Field crews push a 4.8 kg battery into a drone many times a day, often with gloves on. Two of these, left and right, lead it in and hold it down.

- Battery: 186 mm wide, with a groove 5.5 mm deep along each side, from 17.7 to 20.5 mm above its underside. Its upright corners are rounded to 8 mm. Two more grooves run the length of its underside, 80 mm from its centre line, 10 mm wide and 4.5 mm deep; they clear the nuts on the studs and the heads of the tray's screws.
- Tray below: flat, 250 mm long, with two M3 studs 170 mm apart, 80 mm from the battery's centre line.
- On the same line, 210 mm apart, are the tray's own screws with washers 12 mm across. They must stay reachable.
- The battery must slide freely, start without careful aiming and stay in if the drone tips over (24 N on each side).
- Mud, rain and spray.
- 2,000 a year; one kind of part for both sides is preferred.

Floor, side wall and lip have the same section all along, so I extrude it in 6063-T6, 2 mm thick, and saw it to 240 mm.

The wall stands 0.4 mm off the battery's side. The lip is 5 mm wide with its underside 20 mm above the tray, or 18 mm above the battery's underside, so it runs in the groove with 0.3 mm below it and 0.5 mm above.

To make the start easy, the floor is milled to a ramp at its end, and the lip begins 25 mm further in. The walls therefore centre the battery before it meets the lips.

Both ends get the same lead-ins, and the holes lie evenly about the middle. Turned end for end, the part serves the other side. The studs enter 3.1 mm holes, and 15 mm holes clear the tray's screws and washers.

CAD program (CadQuery, mm):

```python
"""Battery guide."""

import cadquery as cq

TRAY_INSERTS = [(x, y) for x in (-80, 80) for y in (-120, 90)]
TRAY_Y = (-140, 110)
GUIDE_T, GUIDE_H, GUIDE_EDGE = 2, 22, 69
GUIDE_RAMP, LIP_SETBACK = (13, 2.6), 25  # run and rise of the lead-ins; the walls centre the pack before it meets the lips
GUIDE_STUDS = [(x, y) for x in (-80, 80) for y in (-100, 70)]  # the tray sets the guides' gauge
BATTERY_SIZE = (186, 260, 102)

GUIDE_L, GUIDE_Y = TRAY_Y[1] - TRAY_Y[0] - 10, sum(TRAY_Y) / 2
GUIDE_WALL = BATTERY_SIZE[0] / 2 + 0.4


def guide_ramps():
    """Tip and root, in y and z, of the lead-in on the floor and of that under the lip."""
    (run, rise), y = GUIDE_RAMP, GUIDE_L / 2
    return [[(at, z), (at - run, z + way * rise)] for at, z, way in ((y, 0.3, 1), (y - LIP_SETBACK, GUIDE_H - 0.3, -1))]


def guide_section():
    x, t = GUIDE_WALL, GUIDE_T
    points = [(GUIDE_EDGE, 0), (x + t, 0), (x + t, GUIDE_H), (x - 5, GUIDE_H), (x - 5, GUIDE_H - t), (x, GUIDE_H - t), (x, t), (GUIDE_EDGE, t)]
    return cq.Sketch().polygon(points + points[:1]).vertices().fillet(0.5)


(tip, root), (lip_tip, lip_root) = guide_ramps()
ramps = (
    cq.Workplane("YZ", origin=(GUIDE_EDGE, 0, 0))
    .polyline([tip, root, (tip[0], root[1])]).close()
    .polyline([lip_root, lip_tip, (lip_tip[0], GUIDE_H), (tip[0], GUIDE_H), (tip[0], lip_root[1])]).close()
    .extrude(GUIDE_WALL - GUIDE_EDGE)
)

part = (
    cq.Workplane("XZ")
    .placeSketch(guide_section())
    .extrude(GUIDE_L / 2, both=True)
    .cut(ramps)
    .cut(ramps.mirror("XZ"))
)

floor = cq.Workplane("XY", origin=(0, 0, GUIDE_T))
for places, d in ((GUIDE_STUDS, 3.1), (TRAY_INSERTS, 15)):
    part = (
        part.copyWorkplane(floor)
        .pushPoints([(x, y - GUIDE_Y) for x, y in places if x > 0])
        .hole(d, GUIDE_T + 1)
    )

result = part
```
